A wire in a sheath lifts a latch on a leg exoskeleton. If the latch is jammed by load, the sheath's end must give way instead of forcing it. This part is that moving end.

- It slides in an 8 mm hole through an aluminium lug 10 mm thick, without lubrication.
- A coil spring, 11.5 mm outside and 9.7 mm inside, holds it forward. The spring is 19 mm long at rest, between this part and the lug's front, and gives 8 N; after 9 mm of travel it gives 18 N, and there the travel must end.
- Behind the lug, a DIN 471 circlip for 8 mm shafts stops it.
- The sheath's ferrule screws into its front: M6 x 1, 7 mm long.
- A 1.5 mm wire runs through. Round it, on the ferrule's tip, stands a return spring of 4.3 mm outside diameter, whose far end moves out of this part and back in.

Quantity: 20 a year.

Every feature is round and on one axis, so this is a lathe part. Acetal slides dry in aluminium, and 18 N is a small load for it.

From the front there is a 12 mm head, 14 mm long, which takes the ferrule's thread and gives the spring its shoulder. A 9 mm neck then guides the spring from inside. It ends 9 mm short of the lug, so its own step meets the lug after 9 mm and ends the travel before the coils close. The rest is 7.92 mm in diameter and runs free in the 8 mm hole. Its groove puts the circlip against the lug's back.

The bore is threaded for 8.5 mm and then narrows to 4.6 mm, close round the return spring so that it can't buckle. The rear mouth flares to 5.75 mm, because the spring's end leaves it and has to find its way back.

The model, in CadQuery:

```python
"""Sheath plunger."""

import cadquery as cq

RUN = 0.04  # play of a running fit, taken off the shaft
LEAD = 0.4
CIRCLIP = {5: (4.8, 0.7, 0.6), 8: (7.6, 0.9, 0.8)}  # DIN 471: groove, its width, thickness
SHEATH_LUG = (-17, -7)
STOP_D, STOP_NECK, STOP_HEAD_D, STOP_HEAD, STOP_TRAVEL, STOP_BORE, STOP_TAP, STOP_DRILL = 8, 9, 12, 14, 9, 4.6, 8.5, 11
OVERLOAD_FITTED = 19


def half_section(outside, inside):
    """Half of a turned piece, between its outer profile and its bore."""
    return cq.Workplane("XZ").polyline([(d / 2, z) for d, z in outside + inside[::-1]]).close()


def journal(d, start, end):
    """Profile of a plain diameter with both ends chamfered."""
    return [(d - 2 * LEAD, start), (d, start + LEAD), (d, end - LEAD), (d - 2 * LEAD, end)]


def clip_end(size, start, play=RUN):
    """Profile of a shaft's end, from its circlip groove on."""
    groove, width, _ = CIRCLIP[size]
    return [(size - play, start), (groove, start), (groove, start + width), (size - play, start + width), *journal(size - play, 0, start + width + size / 5)[2:]]


STOP_CLIP_AT, STOP_FRONT = SHEATH_LUG[1] - SHEATH_LUG[0] + CIRCLIP[STOP_D][2] - CIRCLIP[STOP_D][1], -OVERLOAD_FITTED - STOP_HEAD
SHEATH_PLUNGER = [*journal(STOP_HEAD_D, STOP_FRONT, 0)[:2], (STOP_HEAD_D, -OVERLOAD_FITTED), (STOP_NECK, -OVERLOAD_FITTED), (STOP_NECK, -STOP_TRAVEL), (STOP_D - 2 * RUN, -STOP_TRAVEL),
                  *clip_end(STOP_D, STOP_CLIP_AT, 2 * RUN)]
SHEATH_PLUNGER_BORE = [(6, STOP_FRONT), (6, STOP_FRONT + STOP_TAP), (5, STOP_FRONT + STOP_TAP), (5, STOP_FRONT + STOP_DRILL), (STOP_BORE, STOP_FRONT + STOP_DRILL),
                       (STOP_BORE, SHEATH_PLUNGER[-1][1] - 1), (STOP_BORE + 1.15, SHEATH_PLUNGER[-1][1])]

result = half_section(SHEATH_PLUNGER, SHEATH_PLUNGER_BORE).revolve(360, (0, 0, 0), (0, 1, 0))
```
